The turning axis of a robot is driven through a hollow sleeve, and this gear brings the motor's torque to it. The sleeve has a flange face, taken as zero, with a 118 mm pilot standing up from it and six M8 threads on a 142 mm circle. The driving pinion has 23 teeth of module 3, its axis is 169.5 mm away, and its teeth span −2 to 26 mm. The gear case's roof is at 30 mm. The gear runs in grease at up to 772 rpm, in both directions, with 275 N m at the peak; 300 are made a year.

Centre distance and pinion fix the count: 2 × 169.5 / 3 − 23 = 90 teeth, 276 mm over the tips. I make the gear 25 mm wide, which stays inside the pinion's teeth at both ends and leaves 5 mm to the roof.

The peak tooth force is 275 N m / 0.135 m = 2.0 kN. I estimate 640 MPa on the flanks, which tempered 42CrMo4 bears even before nitriding. So the blank is turned from tempered steel, its bore and faces are ground, and the teeth are hobbed true to them. No later quench can bend the ring.

It centres on the 118 mm bore. M8 heads standing proud would reach 33 mm and hit the roof, so they lie in 10 mm counterbores. Six screws at about 17 kN hold 6 × 17 × 0.15 × 0.071 = 1.1 kN m by friction, four times the peak.

CAD program (CadQuery, mm):

```python
"""Centre gear."""

import math
import cadquery as cq

CLEAR = {3: 3.4, 4: 4.5, 5: 5.5, 6: 6.6, 8: 9, 10: 11, 12: 13.5, 16: 17.5, 20: 22}
SINK = {5: 10, 6: 11, 8: 15, 10: 18, 12: 20, 16: 26, 20: 40}
MODULE = 3
WHEEL_TEETH = 90
BACKLASH = 0.12
WHEEL_WIDTH = 25
WHEEL_BORE = 118
WHEEL_CIRCLE = 142


def polar(radius, angle):
    return (radius * math.cos(math.radians(angle)), radius * math.sin(math.radians(angle)))


def tip_radius(teeth):
    return MODULE * (teeth + 2) / 2


def gear_profile(teeth):
    """Involute teeth of 20 degrees, the first one on +X."""
    pitch = MODULE * teeth / 2
    base, root, tip = pitch * math.cos(math.radians(20)), pitch - 1.25 * MODULE, tip_radius(teeth)

    def half_angle(r):
        involute = [math.tan(a) - a for a in (math.radians(20), math.acos(base / r))]
        return math.degrees((math.pi * MODULE / 2 - BACKLASH) / (2 * pitch) + involute[0] - involute[1])

    step = 360 / teeth
    radii = [root + (tip - root) * k / 5 for k in range(6)]
    profile = cq.Workplane("XY").moveTo(*polar(root, -half_angle(root)))
    for middle in (k * step for k in range(teeth)):
        rising = [polar(r, middle - half_angle(r)) for r in radii]
        falling = [polar(r, middle + half_angle(r)) for r in reversed(radii)]
        profile = (
            profile.spline(rising[1:], includeCurrent=True)
            .threePointArc(polar(tip, middle), falling[0])
            .spline(falling[1:], includeCurrent=True)
            .threePointArc(polar(root, middle + step / 2), polar(root, middle + step - half_angle(root)))
        )
    return profile.close()


gear = (
    gear_profile(WHEEL_TEETH)
    .extrude(WHEEL_WIDTH)
    .faces(">Z")
    .workplane(origin=(0, 0, 0))
    .hole(WHEEL_BORE)
)
gear = gear.edges("%CIRCLE").edges(cq.selectors.RadiusNthSelector(0)).chamfer(1)

result = (
    gear.faces(">Z")
    .workplane(origin=(0, 0, 0))
    .polarArray(WHEEL_CIRCLE / 2, 0, 360, 6)
    .cboreHole(CLEAR[8], SINK[8], 10)
)
```
